- Steadies a 3.9 kg camera that hangs on the side of a level arm. The camera's main screws are in the arm; below them nothing holds its back.
- Datum: the arm's underside, and the side face against which the camera's back lies.
- Arm: solid aluminium, 25.4 mm wide and 50.8 high; it may be drilled from top to bottom.
- Camera: an M6 thread in its back, 14 mm deep, 60 mm below the arm's underside.
- Load: 70 N at that thread, square to the camera's back, when the gripper is knocked.
- Must not stick out past the arm's other side.
- Two to a camera, 2,000 a year.

This is a small cantilever: 70 N at 60 mm, or 4,200 N mm. A 12.7 mm square bar of 6061-T6, less the thread in its top, has about 330 mm³, so it bends at 13 MPa. The size is really set by the screw, since an M6 thread in the end needs some metal round it, and 12.7 mm leaves 3.3 on each side.

The bar hangs under the arm with one face in line with the camera's back, so it touches the camera without a shim and takes up only half of the arm's width. A long M6 screw comes down through the arm into a thread 17 mm deep. A 6.6 mm cross hole, 60 mm down, takes the screw into the camera. Its slight play lets both screws be tightened without straining the housing. The bar ends 10 mm below that hole's centre, at 70 mm.

It is sawn, drilled, tapped, tumbled and anodised.

The model, in OpenSCAD:

```openscad
// Camera stay. Its top, at z = 0, meets the underside of the arm (the outrigger); x = 0 is the bar's middle, and the camera's back lies at x = 6.35.

$fn = 96;

PITCH = 1;  // M6, coarse
CLEARANCE = 6.6;  // M6
STAY = [12.7, 12.7, 70];
STAY_AT = -60;  // height of the cross hole from the arm's underside
TAP = 6;
TAP_DEPTH = 17;
eps = 0.01;

// Thread at its full diameter, with the hole under it two pitches deeper.
module tap(d, depth, pitch) {
    translate([0, 0, -depth])
        cylinder(h = depth + eps, d = d);
    translate([0, 0, -depth - 2 * pitch])
        cylinder(h = depth + 2 * pitch, d = d - pitch);
}

module camera_stay() {
    difference() {
        translate([-STAY.x / 2, -STAY.y / 2, -STAY.z])
            cube(STAY);

        // camera screw
        translate([0, 0, STAY_AT])
            rotate([0, 90, 0])
                cylinder(h = STAY.x + 2 * eps, d = CLEARANCE, center = true);

        // outrigger screw
        tap(TAP, TAP_DEPTH, PITCH);
    }
}

camera_stay();
```
